Toy train vehicles hook together when a toddler lowers one vehicle's eye over a peg on the next. This is the peg. Heights are from the underside of the chassis that carries it.

1. It sits in a beech tongue, 7.5 mm thick, with an 8 mm hole (+0.08/0). From below, the hole is widened to 12 mm for the first 3 mm.
2. The eye is 10 mm across, in a tongue that lies between 8.5 and 16 mm.
3. Nothing may stick out below the underside.
4. It bears 90 N upward, 90 N sideways at its tip, and 110 N downward.
5. It will be chewed.
6. 40,000 are needed a year.

The upward pull is the dangerous one, as the peg would fit a child's throat. So it enters from below and has a head, 11.9 x 3 mm, that fills the widened hole and ends flush. At 90 N the head bears on the tongue at about 2 MPa, whatever the glue does.

The seat above it is 8.1 mm across (+0.1/0), tight even in the largest hole. Pressed down with 110 N, its glue sees 110 / (π x 8.1 x 4.5) = 1 MPa. Above the tongue the shaft drops to 7.9 mm, 2.1 mm thinner than the eye, so the coupling swings and lifts freely.

The peg is 23 mm long and stands 7 mm above the eye's tongue. Pulled sideways at the tip, it bends to 90 x 15.5 / 48.4 mm³ = 29 MPa, modest for beech. The tip has a 1.5 mm radius to guide the eye. Tip, seat and head are turned from rod in one pass, and the exposed end is varnished.

CAD program (OpenSCAD, mm):

```openscad
// Coupling peg.

$fn = 96;

CHASSIS_H = 16;
TONGUE_T = 7.5;
DOWEL_D = 8;
TIP_R = 1.5;
PEG_PROUD = 7;
// a peg is glued and pressed in from below, up to its sunk head
PEG_SEAT_D = 8.1;
PEG_HEAD_D = 12;
PEG_HEAD_H = 3;
GLUE_GAP = 0.1;  // the shaft and the head are this much thinner than their named sizes, which are those of the tongue's holes
LEAD_IN = 0.5;  // chamfer where a turned piece enters its hole
PEG_L = CHASSIS_H + PEG_PROUD;

r = (DOWEL_D - GLUE_GAP) / 2;
seat_r = PEG_SEAT_D / 2;
head_r = (PEG_HEAD_D - GLUE_GAP) / 2;

module peg() {
    tip = [for (a = [0 : 360 / $fn : 90])
        [r - TIP_R + TIP_R * cos(a), PEG_L - TIP_R + TIP_R * sin(a)]];

    rotate_extrude()
        polygon(concat(
            [
                [0, 0],
                [head_r, 0],
                [head_r, PEG_HEAD_H - LEAD_IN],
                [head_r - LEAD_IN, PEG_HEAD_H],
                [seat_r, PEG_HEAD_H],
                [seat_r, TONGUE_T],
                [r, TONGUE_T + LEAD_IN]
            ],
            tip,
            [[0, PEG_L]]
        ));
}

peg();
```
